Needed: 48,000 pieces a year that together grip a quadcopter's arm tube under its motor. They work in facing pairs, two pairs to an arm.

The tube's axis is the datum, z upright.
- The tube is 16 mm outside with a 1 mm wall of laminate. Upright through it runs a 2.6 mm hole, on the middle plane of each pair.
- Flat plates, 27.5 mm wide, lie across the pair at z = ±12 mm.
- M2.5 screws run from plate to plate, 11 mm each side of the axis, and pull 300 N each.
- The pair must press on the tube and fix both its angle and its position along the arm.
- Along the tube there are 7 mm for each pair.
- The motor's thrust adds 10 N a pair.
- The tube's surface must not be cut. Outdoor use.

So many equal pieces call for a mould, and one shape should serve every place. Each half is a block of PA6-GF30 with half the tube's seat, made in an open-and-shut mould without slides.

It is 5.5 mm thick. A 2.7 mm screw hole leaves 1.4 mm of wall at the seam and, after draft on hole and sides, about 1 mm at the plate. That is thin, and the screws, which stand outside the tube, also bend the block, so the clamp is to be tested.

The halves stop 0.25 mm short of the axis. The 0.5 mm gap between them sends the screws' force into the tube: 600 N over a seat of 16 x 4.5 mm is about 8 MPa. Both edges of the seat are eased by 0.5 mm, so they do not bite the laminate.

A 2.5 mm peg in the seat enters the tube's hole and sets angle and position without measuring. Two small pockets core out the thick part above the seat.

The part in build123d (millimetres):

```python
"""Motor clamp. One half: the tube's axis is x, the plate lies on its top."""

import math
from build123d import *

DRAFT = 1
LEAD_IN = 0.5
CORE_R = 1
SCREW_HOLE = 2.7
HEAD_EDGE = 0.2
ARM_D = 16
PIN_HOLE, PIN_PLAY = 2.6, 0.1  # the tube's cross hole; the peg is thinner by the play
BOX_W = 27.5
BOX_SCREWS = (42, 22)
CLAMP_HALF, CLAMP_T, CLAMP_R = 12, 5.5, 1  # leaves 4 over the tube, for an M3 cap head on a washer
TUBE_PEG_H = 1.2  # how far the peg stands out of the seat
CLAMP_GAP = 0.5  # left between the halves, so that the screws squeeze the tube
CLAMP_CORE_Y, CLAMP_CORE, CLAMP_CORE_DEPTH = 6.5, 2.5, 4
SLOPE = math.tan(math.radians(DRAFT))
ABOVE = (Align.CENTER, Align.CENTER, Align.MIN)
BELOW = (Align.CENTER, Align.CENTER, Align.MAX)


def tube_peg(hole, tube_d):
    """A peg that stands in a tube's seat, along z from the tube's axis, and enters its cross hole."""
    with BuildPart() as peg:
        with Locations((0, 0, tube_d / 2 - TUBE_PEG_H)):
            Cylinder((hole - PIN_PLAY) / 2, 2 * TUBE_PEG_H, align=ABOVE)
        chamfer(peg.edges().sort_by(Axis.Z)[0], HEAD_EDGE)
    return peg.part


def clamp_seat():
    """The tube's room in a motor clamp, eased at both faces so that no edge bites the laminate. Its peg sets the wheelbase and levels the motor seat."""
    r, end = ARM_D / 2, CLAMP_T / 2
    with BuildPart() as seat:
        with BuildSketch():
            Polygon((-end, 0), (end, 0), (end, r + LEAD_IN), (end - LEAD_IN, r), (LEAD_IN - end, r), (-end, r + LEAD_IN), align=None)
        revolve(axis=Axis.X)
        add(tube_peg(PIN_HOLE, ARM_D), mode=Mode.SUBTRACT)
    return seat.part


with BuildPart() as clamp:
    with BuildSketch(Plane.XY.offset(CLAMP_GAP / 2)):
        RectangleRounded(CLAMP_T, BOX_W, CLAMP_R)
    extrude(amount=CLAMP_HALF - CLAMP_GAP / 2, taper=DRAFT)
    add(clamp_seat(), mode=Mode.SUBTRACT)
    with BuildSketch(Plane.XY.offset(CLAMP_HALF)):
        with GridLocations(0, 2 * CLAMP_CORE_Y, 1, 2):
            RectangleRounded(CLAMP_CORE, CLAMP_CORE, CORE_R)
    extrude(amount=-CLAMP_CORE_DEPTH, taper=DRAFT, mode=Mode.SUBTRACT)
    with Locations((0, 0, CLAMP_HALF)):
        with GridLocations(0, BOX_SCREWS[1], 1, 2):
            Cone(SCREW_HOLE / 2, SCREW_HOLE / 2 + CLAMP_HALF * SLOPE, CLAMP_HALF, align=BELOW, mode=Mode.SUBTRACT)

result = clamp.part
```
